Two coaxial wheel drives, 106 mm in diameter, run along the axle of an indoor tug between two steel side plates whose inner faces are 380 mm apart. This part ties the plates together below the drives and shields them from the floor. Measured from the axle line, a steel deck's underside lies 77 mm above, and the plates' lower edges are level at 63 mm below, from 56 mm ahead to 63 mm behind. Nothing may hang lower than 65 mm below. In each plate four M10 bolts on a 130 mm circle, at 45 degrees, end flush with the inner face. Each wheel carries 750 N, 68 mm outside that face. We need 200 a year.

The part has to enclose two round drives and brace the plates, so I make it a trough that the deck closes into a box. It is 3 mm S235, laser cut, folded four times and welded to the plates and the deck. The wheel load gives 750 × 68 = 51 N m at each plate. Over about 140 mm between deck and floor that is 364 N, or 2 MPa in the trough's 63 × 3 mm floor, so strength doesn't set the thickness.

The trough is 128 mm wide and 137 mm high. That leaves 4 mm under the drives and 8 mm at each side, and its underside lies 60 mm below the axle. The lower corners are folded at 45 degrees, which follows the round drives. These slants would run across the lower bolts, so each slant has a half-round notch of 9 mm radius at both ends.

The part in CadQuery (millimetres):

```python
"""Axle beam. A trough between the side plates that ties them together and shields both motors.

The origin is the middle of its underside, 60 mm below the axle line; y runs along the axle and z points up.
DECK_Z (the deck's underside) and AXLE_BELLY (the plates' lower edges) are heights above the ground."""

import math
import cadquery as cq

BEAM_T = 3
DECK_Z = 182
CHASSIS_IN = 190
AXLE_BELLY = 42
BOTH = (-1, 1)


def setback(angle, radius):
    return radius * math.tan(math.radians(angle / 2))


t, half, slant = BEAM_T, 64, 30
height = DECK_Z - AXLE_BELLY - 3


def trough(inset):
    """A solid bar with the trough's outline, set in from its outer skin but level with its top."""
    shift = setback(45, inset)
    floor, side, knee = half - slant - shift, half - inset, slant + shift
    return (
        cq.Workplane("XZ")
        .polyline([(-floor, inset), (floor, inset), (side, knee), (side, height), (-side, height), (-side, knee)])
        .close()
        .extrude(CHASSIS_IN, both=True)
        .edges("|Y and (not >Z)")
        .fillet(2 * t - inset)
    )


beam = trough(0).cut(trough(t))

reach = (setback(45, 2 * t) + 16) / math.sqrt(2)  # clear of the drive bolts
for s in BOTH:
    for k in BOTH:
        skin = cq.Plane(origin=(s * (half - slant + reach), k * CHASSIS_IN, reach), xDir=(0, 1, 0), normal=(-s, 0, 1))
        beam = beam.cut(cq.Workplane(skin).circle(18 / 2).extrude(2 * t, both=True))

result = beam
```
